A sliding arm's beam and its two sheet covers are open at both ends, and forge scale gets in. Close one end; both ends are alike. Heights are from the beam's underside, lengths from its end face.
- The beam is 100 mm wide and 45 mm high. Each side has M5 threads 12 mm from the end, at 5 and 27 mm high.
- The covers sit over the beam. Inside they leave a space 117 mm wide, from 47.5 to 85.5 mm high, and they run at least 4 mm past the beam's end. On top they leave a slot 28 mm wide between them for the slider, which is shut at the rear end only.
- Along the beam's sides the covers' lips start 24 mm from the end. Up to there the covers' floors, 46 to 47.5 mm high, stop 3.75 mm short of the beam's sides.
- One cover is slid out lengthwise for service, so the cap must come off with ordinary tools.
- No load apart from knocks.
- 120 a year, two for each arm.

The opening is wider above than below, so the cap is a T-shaped face with two tabs. I cut it from 2 mm DC01 and bend the tabs back along the beam's sides, where four M5 screws hold it.

Above the beam the face is 116 mm wide and runs from 48 to 85 mm high. That leaves 0.5 mm to the covers' tops, sides and floors: small enough to stop scale, large enough for paint. Between this part and the tabs the face narrows to 92 mm for 3 mm of height, so that the bends can form without tearing the sheet. The neck leaves a hole 3 mm high at each side, and from it a gap of 2.7 mm runs on between the tab's top and the cover's floor, as far as the lip. Left open, both would let scale in, and a higher tab would still leave 1.75 mm beside the floor's edge. So once the cap is on, both are filled with a bead of heat-resistant silicone, 34 mm long on each side: 28 mm along the tab and 6 mm inward across the face, to the end of the hole. A knife cuts it before the cap or the cover comes off, and it is laid anew afterwards.

The tabs are 44 mm high and end 23.5 mm from the beam's end, just short of the covers' lips. The face stands 2 mm off the beam, because the inside bend radius is 2 mm and a sharp beam corner would otherwise ride on it. At the underside this gap stays open, but it faces down and falling scale passes it. The shape is symmetrical and fits either end.

The part in CadQuery (millimetres):

```python
"""End cap. z = 0 is the beam's underside; x = 0 is the inside of the cap's face, and the beam's end lies at x = 2."""

import cadquery as cq

CLEAR = {3: 3.4, 4: 4.5, 5: 5.5, 6: 6.6, 8: 9, 10: 11}  # ISO 273 medium
SHEET = 2
THIN = 1.5
SEAM = 0.5
BEAM_W = 100
BEAM_Z = 816
COVER_STEP_Z = 862
COVER_TOP = 903
COVER_BULGE = 10
CAP_TAB, CAP_TAB_H, CAP_BOLT_IN, CAP_BOLT_Z = 26, 44, 14, (5, 27)


def make_end_cap():
    """Once it is on, a bead of silicone fills the holes beside its neck and the gaps above its tabs."""
    half, wide = BEAM_W / 2, BEAM_W / 2 + COVER_BULGE - THIN - SEAM
    step, top = COVER_STEP_Z + THIN + SEAM - BEAM_Z, COVER_TOP - THIN - SEAM - BEAM_Z
    neck = half - 2 * SHEET
    tab = CAP_TAB - SEAM

    inside = (
        cq.Workplane("XY")
        .box(tab, 2 * half, CAP_TAB_H, centered=(False, True, False))
        .faces("<X").edges("|Z").fillet(SHEET)
    )
    cap = (
        cq.Workplane("XY", origin=(-SHEET, 0, 0))
        .box(tab + SHEET, 2 * (half + SHEET), CAP_TAB_H, centered=(False, True, False))
        .faces("<X").edges("|Z").fillet(2 * SHEET)
        .cut(inside)
    )

    side = [
        (neck, CAP_TAB_H),
        (neck, CAP_TAB_H + 3),
        (half - SEAM, CAP_TAB_H + 3),
        (half - SEAM, step),
        (wide - 1, step),
        (wide, step + 1),
        (wide, top - 1),
        (wide - 1, top),
    ]
    face = (
        cq.Workplane("YZ")
        .polyline(side + [(-y, z) for y, z in reversed(side)])
        .close()
        .extrude(-SHEET)
    )

    bolts = (
        cq.Workplane("XZ")
        .pushPoints([(CAP_BOLT_IN, z) for z in CAP_BOLT_Z])
        .circle(CLEAR[5] / 2)
        .extrude(half + 2 * SHEET, both=True)
    )
    return cap.union(face).cut(bolts)


result = make_end_cap()
```
